- Joins a cable to an upright contact socket inside a right-angle plug and carries 120 A.
- Datum: the socket's axis, and the cable's axis at right angles to it.
- Cable: 25 mm² of fine copper strands, up to 6.8 mm across, crimped on site with a hand tool.
- Socket: its flat foot, 9 mm across, sits 2.35 mm below the cable's axis. A 4.9 mm shank goes on down through this part and is headed over. The lower the foot, the shallower the plug.
- Plastic is moulded round the joint up to 29.5 mm along the cable. The crimp lies beyond that, and everything must end by 45 mm.
- A rubber sleeve of 9.6 mm bore slides over the crimp end.
- There is no brazing or welding line. −40 to 125 °C; 100,000 a year.

A tube already has the barrel's shape, so the lug is a length of copper tube with one end pressed flat. That needs no joint between barrel and pad. The tube is annealed, so that it flattens and crimps without cracking, and then silvered.

The 7.1 mm bore takes the strands. With 9.5 mm outside it fits the rubber sleeve and gives π/4 × (9.5² − 7.1²) = 31 mm², more than the cable's 25. The barrel ends at 44.5 mm, which leaves 15 mm clear of the plastic for the crimping tool.

The pad is two walls thick, 2.4 mm. The model draws it 14.2 mm wide, or 34 mm², which is more metal than the tube's 31 mm² can give. Pressed to 2.4 mm, the tube comes out 13.5 mm wide with round edges, and the pad must be redrawn so before the tools are made. Its 31 mm² is still more than the cable's 25. It is flush with the barrel's underside. In line with the barrel's middle, it would lift the socket by 3.55 mm. A 5 mm hole takes the shank, and the pad runs 4.8 mm past the axis to support the socket's foot.

The model, in CadQuery:

```python
"""Crimp lug. Y is the socket's axis and points up; Z is the cable's axis."""

from math import pi
import cadquery as cq

BARREL_D, BARREL_BORE, LUG_END = 9.5, 7.1, 44.5
PAD_T = BARREL_D - BARREL_BORE
PAD_W = pi * (BARREL_D + BARREL_BORE) / 4 + PAD_T / 2
PAD_FRONT, PAD_END, BARREL_FROM = 4.8, 11, 22.4
RIVET_D = 5


def lug_body(wall=0):
    """The lug's outside, or with a wall its bore, which runs out in the pad's seam."""
    d = BARREL_D - 2 * wall
    pad_y = (PAD_T - BARREL_D) / 2
    pad = (
        cq.Sketch()
        .rect(PAD_W - 2 * wall, max(PAD_T - 2 * wall, 0.15))
        .vertices()
        .fillet(0.05)
        .reset()
    )
    barrel = cq.Sketch().rect(d + 0.05, d + 0.05).vertices().fillet(d / 2).reset()

    body = (
        cq.Workplane("XY")
        .placeSketch(
            pad.moved(cq.Location(cq.Vector(0, pad_y, PAD_END))),
            barrel.moved(cq.Location(cq.Vector(0, 0, BARREL_FROM))),
        )
        .loft(ruled=True)
    )
    body = body.union(
        cq.Workplane("XY", origin=(0, 0, BARREL_FROM))
        .circle(d / 2)
        .extrude(LUG_END - BARREL_FROM)
    )
    if not wall:
        body = body.union(
            cq.Workplane("XY")
            .placeSketch(pad.moved(cq.Location(cq.Vector(0, pad_y, -PAD_FRONT))))
            .extrude(PAD_FRONT + PAD_END)
        )
    return body


result = (
    lug_body()
    .cut(lug_body(PAD_T / 2))
    .faces(">Z")
    .edges()
    .chamfer(0.2)
    .cut(cq.Workplane("XZ").circle(RIVET_D / 2).extrude(BARREL_D, both=True))
)
```
